The steel handle of a hand clamp needs a comfortable covering that cannot work loose.

All positions run along the handle from the covering's mouth. A steel tang enters there, 6.84 mm thick and 9.2 mm deep. It tapers to 6.6 mm deep at 14 mm and on to the paddle's 2.66 mm at 36 mm, where it ends. Welded across it is a flat paddle, 15.5 mm wide and 2.66 mm thick, from 14 to 53 mm, with a rounded end.

The user presses down or pulls up with the palm or fingers, normally with about 45 N and at worst 400 N. No steel edge may be felt. The shop is dusty and the hands may be oily. Make 2,000 a year.

No fastener or glue is needed if the covering is moulded straight over the steel and locked through it. The paddle is wider than the mouth, but that alone does not keep the grip on: TPE does not bond to plain steel, and the mouth, 32 mm round inside, need stretch by less than a fifth to pass the steel, 38 mm round at its largest. Held by that alone, the grip could work off. The paddle's designer is therefore asked for a 6 mm hole on its middle line, 44 mm from the mouth, so that the TPE runs through and ties top to bottom. TPE is soft in the hand and suits overmoulding.

The shape follows the steel. At the mouth it is 11 mm wide and 12.2 mm deep, which leaves about 2 mm beside the tang and 1.5 mm above and below. The rounding there is 2.5 mm, which leaves 1.4 mm over the tang's corners. Rounded in the same proportion as the other sections, by 4.2 mm, the mouth would leave only 0.8 mm, too little to hide a steel edge. The grip then widens to 19.6 mm over the paddle, with up to 2 mm at each edge, and thins to about 6 mm. This spreads the palm's pressure over a broad, flat surface.

The grip is 55 mm long and so covers the paddle's end by 2 mm. Rounded sections blend into one another without steps. The mould parts round the paddle's rim, the widest line, so both halves draw cleanly, and they shut on the steel neck at the mouth.

CAD program (CadQuery, mm):

```python
"""Grip."""

import cadquery as cq

THIN = 2.66
THICK = 3.42  # of each of the two handle plates that form the tang
CORNER_R = 3
TANG = [(0, 4.6), (14, 3.3), (36, THIN / 2)]  # place and half height
PADDLE_FROM, PADDLE_TO, PADDLE_W = 14, 53, 15.5  # the steel inside the grip
TIE_AT, TIE_D = 44, 6  # hole in the paddle, through which the TPE ties top to bottom
GRIP_SECTIONS = [(0, 11, 12.2), (6, 14, 11), (14, 18, 9.4), (28, 19, 7.2),
                 (42, 19.6, 6), (49, 18, 5.8), (53, 12.6, 5.2), (55, 5, 3)]  # place, width, height
MOUTH_R = 2.5  # tighter than the other sections' rounding, to cover the tang's corners


def make_tangs():
    """Both handle plates, side by side, about the grip's mouth."""
    outline = [(x, -z) for x, z in TANG] + [(x, z) for x, z in reversed(TANG)]
    return cq.Workplane("XZ", origin=(0, THICK, 0)).polyline(outline).close().extrude(2 * THICK)


def make_paddle():  # about the grip's mouth
    half = PADDLE_W / 2
    return (
        cq.Workplane("XY", origin=(0, 0, -THIN / 2))
        .moveTo(PADDLE_FROM, -half)
        .lineTo(PADDLE_TO - half, -half)
        .threePointArc((PADDLE_TO, 0), (PADDLE_TO - half, half))
        .lineTo(PADDLE_FROM, half)
        .close()
        .extrude(THIN)
        .edges("|Z and <X")
        .fillet(CORNER_R)
        .faces(">Z")
        .workplane(origin=(TIE_AT, 0, 0))
        .hole(TIE_D)
    )


def handle_steel():
    """The handle with its seams welded shut, about the grip's mouth."""
    return make_paddle().union(make_tangs())


def grip_section(x, width, height):
    outline = cq.Workplane("YZ", origin=(x, 0, 0)).rect(width, height).val()
    rounding = MOUTH_R if x == 0 else 0.38 * min(width, height)
    return outline.fillet2D(rounding, outline.Vertices())


steel = handle_steel()
body = cq.Solid.makeLoft([grip_section(*section) for section in GRIP_SECTIONS])
grip = cq.Workplane(obj=body).cut(steel)

result = grip
```
